Design the lid that closes the encoder room at the back of a servo motor. It will be opened for encoder repairs and must keep out dust and splashes (IP54) at up to 130 °C.

Take the joint face as z = 0, forward positive, y up. The room's mouth is 74 mm across, cut flat 34.2 mm above the axis. Its rim fits in an 84 mm square, with a 60.6 mm wide flat on top. M3 threads wait at (±26.7, 33.2) and (±20.5, -38). The seal is an O-ring of 74 mm bore and 1.5 mm cord. The encoder's socket comes within 0.1 mm of the joint, so leave it air. Behind the joint you have 10 mm. The only load is knocks in handling and parcels. Quantity: 12,000 a year.

The lid must take knocks and keep a flat sealing face when hot, so it is die cast in A380. Only its land is faced and its screw holes drilled.

The rim is 2.8 mm thick under the screws. The middle rises another 1.5 mm and is hollowed 1.8 mm inside. That leaves a 2.5 mm wall and 1.9 mm of air behind the socket. Notches in the raised middle clear the screw heads.

A 73.6 mm lip, 2 mm high, centres the lid in the 74 mm mouth. It is left open at the top, where the room's flat wall comes down.

The O-ring groove is cast 1.15 mm deep, which squeezes the cord by 0.35 mm. Its inner wall measures 75.6 mm and stretches the ring about 2 %, so the ring stays on while the lid is offered up.

The part in OpenSCAD (millimetres):

```openscad
// Cover.

$fn = 180;
eps = 0.01;

FRAME = 84;
HALF = FRAME / 2;
FLAT = 24.5;  // half the width of a flat
BARREL_R = 41.8;
EDGE_R = 1.5;
ROOT_R = 1;
DRAFT = 1.5;
LEAD_IN = 0.5;
M3_CLEAR = 3.4;
SIDE_FLAT = 17.5;
PAD_HALF = 30.3;
GROOVE_W = 2;
CAVITY_R = 37;
CAVITY_TOP = 34.2;
COVER_T = 2.8;
CROWN_H = 1.5;
CROWN_R = 41;
CROWN_TAB = 15;
CROWN_SLOPE = 25;
COVER_HOLES = [[26.7, 33.2], [-26.7, 33.2], [-20.5, -38], [20.5, -38]];
COVER_WALL = 2.5;
LIP_R = CAVITY_R - 0.2;
LIP_T = 2;
LIP_H = 2;
COVER_GROOVE_D = 75.6;  // its inner wall stretches the O-ring by 2 %, so that it stays on
COVER_GROOVE_DEPTH = 1.15;
COVER_EDGE_R = 0.6;

ARC_STEPS = 12;
root = sqrt(BARREL_R * BARREL_R - FLAT * FLAT);

// Half width and draft of each flat, counterclockwise from +x
FLATS = [
    [SIDE_FLAT, 0],
    [PAD_HALF, DRAFT],
    [SIDE_FLAT, 0],
    [FLAT, DRAFT]
];

function polar(r, a) = r * [cos(a), sin(a)];
function turn(p, a) = [p.x * cos(a) - p.y * sin(a), p.x * sin(a) + p.y * cos(a)];

// Direction of the centre of a root fillet, from the middle of its flat
function root_angle(flat) =
    let (half = flat[0], draft = flat[1],
         reach = (half + tan(draft) * root) * cos(draft))
    90 - draft - acos((reach + ROOT_R) / (BARREL_R + ROOT_R));

// The point that lies a distance d inside both the flat and its side
function corner(flat, d) =
    let (x = HALF - d)
    [x, flat[0] + tan(flat[1]) * (root - x) - d / cos(flat[1])];

// One side of a flat that faces +x: its sharp corner, then the round root down to the barrel
function half_flat(flat, inset) =
    let (a = root_angle(flat),
         centre = polar(BARREL_R + ROOT_R, a),
         start = 270 - flat[1],
         end = 180 + a)
    concat(
        [corner(flat, inset)],
        [for (i = [0:ARC_STEPS])
            centre + polar(ROOT_R + inset, start + (end - start) * i / ARC_STEPS)]
    );

// Section of the cover: narrow side flats, and the connector pad on top
function pad_outline(inset = 0) = [
    for (k = [0:3])
        let (side = half_flat(FLATS[k], inset),
             start = 90 * k + root_angle(FLATS[k]),
             end = 90 * (k + 1) - root_angle(FLATS[(k + 1) % 4]))
        each concat(
            [for (i = [len(side) - 1:-1:0]) turn([side[i].x, -side[i].y], 90 * k)],
            [for (p = side) turn(p, 90 * k)],
            [for (i = [1:ARC_STEPS - 1])
                polar(BARREL_R - inset, start + (end - start) * i / ARC_STEPS)]
        )
];

// The plate, with its lower edge rounded
module plate() {
    steps = 8;
    layers = concat(
        [for (i = [steps:-1:0])
            let (a = 90 * i / steps)
            [COVER_EDGE_R * (1 - cos(a)), -COVER_T + COVER_EDGE_R * (1 - sin(a))]],
        [[0, 0]]
    );
    n = len(pad_outline());
    top = (len(layers) - 1) * n;
    polyhedron(
        points = [for (l = layers) for (p = pad_outline(l[0])) [p.x, p.y, l[1]]],
        faces = concat(
            [[for (i = [0:n - 1]) i]],
            [[for (i = [n - 1:-1:0]) top + i]],
            [for (j = [0:len(layers) - 2]) for (i = [0:n - 1])
                [j * n + i, (j + 1) * n + i, (j + 1) * n + (i + 1) % n]],
            [for (j = [0:len(layers) - 2]) for (i = [0:n - 1])
                [j * n + i, (j + 1) * n + (i + 1) % n, j * n + (i + 1) % n]]
        ),
        convexity = 6
    );
}

// A solid of revolution from its half section: (radius, z) about Z
module turned(points) {
    rotate_extrude() polygon(points);
}

// The cast groove for the cover's O-ring
module cover_groove() {
    wide = GROOVE_W / 2 + 0.1;
    narrow = GROOVE_W / 2 - 0.05;
    r = COVER_GROOVE_D / 2 + narrow;
    turned([[r - wide, 1], [r - narrow, -COVER_GROOVE_DEPTH],
            [r + narrow, -COVER_GROOVE_DEPTH], [r + wide, 1]]);
}

// A cone as high as the crown, with radius r at the plate
module crown_cone(r, slope, over = 0) {
    translate([0, 0, -COVER_T - CROWN_H - over])
        cylinder(h = CROWN_H + eps + 2 * over,
                 r1 = r - (CROWN_H + over) * tan(slope),
                 r2 = r + (eps + over) * tan(slope));
}

// The raised middle, with a tab toward each side and a notch round each screw head
module crown() {
    difference() {
        union() {
            crown_cone(CROWN_R, CROWN_SLOPE);
            hull()
                for (x = [-1, 1], y = [-1, 1])
                    translate([x * ((FRAME - 1.4) / 2 - EDGE_R), y * (CROWN_TAB - EDGE_R), 0])
                        crown_cone(EDGE_R, CROWN_SLOPE / 2);
        }
        for (p = COVER_HOLES)
            translate([p.x, p.y, 0]) crown_cone(3.2, -CROWN_SLOPE, eps);
    }
}

// The lip that locates it, open where the pad's wall comes down
module lip() {
    difference() {
        turned([[0, -eps], [LIP_R, -eps], [LIP_R, LIP_H - LEAD_IN],
                [LIP_R - LEAD_IN, LIP_H], [0, LIP_H]]);
        translate([-HALF, CAVITY_TOP - 3, -2 * eps])
            cube([FRAME, FLAT, LIP_H + 3 * eps]);
    }
}

// The cover without its screw holes
module cover_body() {
    floor_z = COVER_WALL - COVER_T - CROWN_H;
    difference() {
        union() {
            plate();
            crown();
            lip();
        }
        turned([[0, LIP_H + eps], [LIP_R - LIP_T + 0.2, LIP_H + eps],
                [LIP_R - LIP_T + 0.2, LIP_H], [LIP_R - LIP_T, floor_z + 0.8],
                [LIP_R - LIP_T - 0.8, floor_z], [0, floor_z]]);
        cover_groove();
    }
}

difference() {
    cover_body();
    for (p = COVER_HOLES)
        translate([p.x, p.y, -COVER_T - CROWN_H - 1])
            cylinder(h = COVER_T + CROWN_H + LIP_H + 2, r = M3_CLEAR / 2);
}
```
